This plate is the backbone of a gantry's carriage. It rides on the beam and carries a vertical focus slide in front.

Datum: front face, beam's mid-height (x across, z up).

- Behind it: four rail blocks at x = ±60, z = ±62, each with four M5 threads on 36 (x) by 32 (z).
- Behind it: a shelf, 15 mm thick, centred on z = 110.5, carrying a drive.
- In front: two focus rails, 15 mm wide, 380 long, at x = ±65, centred on z = 302, M4 every 60 mm. One needs a straight reference.
- In front: screw bearings at z = 157 and 468, each on two M5 at x = ±23.
- On the upper edge: a motor bracket, M6 at x = ±45, z = 497.
- A 12 mm sensor through x = -42, z = 428.
- A 1.5 mm dust cover over the lower screws, up to z = 118, flush.
- The 12 kg head rides up to z = 395 and brakes at 21 m/s². Bending there below 0.5 mm.
- Covers allow 200 mm of width. 150 a year.

Everything above z = 84 stands free of the blocks, so bending sets the thickness. The head brakes with 12 x 21 = 250 N, 311 mm above the blocks. A plate 200 wide and 20 thick gives 250 x 311³/(3 x 69,000 x 133,000) = 0.27 mm. At 12 mm it would be 1.3.

I mill it from 6061 tooling plate, which starts flat, to 200 x 607 x 20. Its thickness also leaves room for M6 threads in the upper edge and for 9 mm counterbores, which sink the screws of blocks and shelf from the front.

The lower face is stepped back 1.8 mm, so the dust cover lies just below flush, with a deeper step at the bottom for its bend. Two reamed holes take pins that the left focus rail lies against; two more locate the shelf. The threads in the edges are cut in a jig.

CAD program (CadQuery, mm):

```python
"""Carriage plate."""

import cadquery as cq


def both(half):
    return -half, half


def about(middle, size):
    return middle - size / 2, middle + size / 2


def row(count, pitch, middle=0):
    return [middle + (k - (count - 1) / 2) * pitch for k in range(count)]


def grid(xs, zs):
    """Every point of the given coordinates."""
    return [(x, z) for x in xs for z in zs]


PITCH = {4: 0.7, 5: 0.8, 6: 1}
CLEARANCE = {5: 5.5, 6: 6.6}
COUNTERBORE = {5: 9.5, 6: 11}
PRESS = 0.02  # interference of dowels
DOWEL_D = 5
SWITCH_D = 12

GUIDE_20_ALONG, GUIDE_20_ACROSS = 36, 32
GUIDE_15_WIDTH = 15
GUIDE_15_SEAT = 9.7  # where the rail's screws bear
RAIL_PITCH = 60
RACK_DEPTH = 50  # from the gearbox's face to the rack's seat
MOTOR_PLATE_T = 12
COVER_T, PLATE_T = 1.5, 20
BEAM_H = 160
X_RAIL_ZS = both(62)
COLUMN_X = 100
CARRIAGE_Z = (-110, 497)
X_BLOCK_XS = both(60)
X_BLOCK_SCREWS = grid(
    [x + u for x in X_BLOCK_XS for u in both(GUIDE_20_ALONG / 2)],
    [z + v for z in X_RAIL_ZS for v in both(GUIDE_20_ACROSS / 2)],
)
SHELF_T = 15
SHELF_MID = BEAM_H / 2 + RACK_DEPTH - MOTOR_PLATE_T - SHELF_T / 2
SHELF_SCREWS = grid((*both(86), *both(30)), [SHELF_MID])
SHELF_DOWELS = grid(both(58), [SHELF_MID])
SCREW_SINK = 9
Z_RAIL_XS = both(65)
Z_RAIL_Z = 302
APRON_TOP, APRON_SEAT = 118, 1.8  # the apron lies sunk in the plate's face, over its screws, and tucks under the Z rails' ends
Z_RAIL_SCREWS = grid(Z_RAIL_XS, row(7, RAIL_PITCH, Z_RAIL_Z))
Z_RAIL_PINS = grid([Z_RAIL_XS[0] - (GUIDE_15_WIDTH + DOWEL_D) / 2], about(Z_RAIL_Z, 320))  # the left rail lies against them
Z_SWITCH_AT = (-42, 428)
HOUSING_H = 45
TOP_HOUSING_Z = 468
LOW_HOUSING_Z = 157
HOUSING_SCREWS = grid(both(23), (TOP_HOUSING_Z, LOW_HOUSING_Z))
BRACKET_T = 10


def tap(body, plane, points, d, length):
    """Threads for a set of screws whose heads bear on the plane. They run two pitches past the tip, their drilled holes two more."""
    pitch = PITCH[d]
    return (
        body.copyWorkplane(cq.Workplane(plane))
        .pushPoints(points)
        .hole(d, length + 2 * pitch)
        .pushPoints(points)
        .hole(d - pitch, length + 4 * pitch)
    )


low, high = CARRIAGE_Z

# The apron's seat, and the room for its bend
plate = (
    cq.Workplane("YZ")
    .polyline([
        (APRON_SEAT + 2, low),
        (PLATE_T, low),
        (PLATE_T, high),
        (0, high),
        (0, APRON_TOP + 0.5),
        (APRON_SEAT, APRON_TOP + 0.5),
        (APRON_SEAT, low + 2),
        (APRON_SEAT + 2, low + 2),
    ])
    .close()
    .extrude(COLUMN_X, both=True)
)

# Clearance holes, dowel holes and the switch's hole, from the front
plate = (
    plate.copyWorkplane(cq.Workplane("XZ"))
    .pushPoints(X_BLOCK_SCREWS)
    .cboreHole(CLEARANCE[5], COUNTERBORE[5], SCREW_SINK)
    .pushPoints(SHELF_SCREWS)
    .cboreHole(CLEARANCE[6], COUNTERBORE[6], SCREW_SINK)
    .pushPoints(SHELF_DOWELS + Z_RAIL_PINS)
    .hole(DOWEL_D - PRESS)
    .pushPoints([Z_SWITCH_AT])
    .hole(SWITCH_D)
)

# Z rails
plate = tap(plate, cq.Plane.named("XZ", (0, -GUIDE_15_SEAT, 0)), Z_RAIL_SCREWS, 4, 20)
# Bracket, on the top end
plate = tap(plate, cq.Plane.named("XY", (0, PLATE_T / 2, high + BRACKET_T)), [(x, 0) for x in both(45)], 6, 20)
# Apron, on the low end
plate = tap(
    plate,
    cq.Plane(origin=(0, 12, low - COVER_T), xDir=(1, 0, 0), normal=(0, 0, -1)),
    [(x, 0) for x in both(60)],
    4,
    10,
)
# Housings
plate = tap(plate, cq.Plane.named("XZ", (0, 6 - HOUSING_H, 0)), HOUSING_SCREWS, 5, 50)

result = plate
```
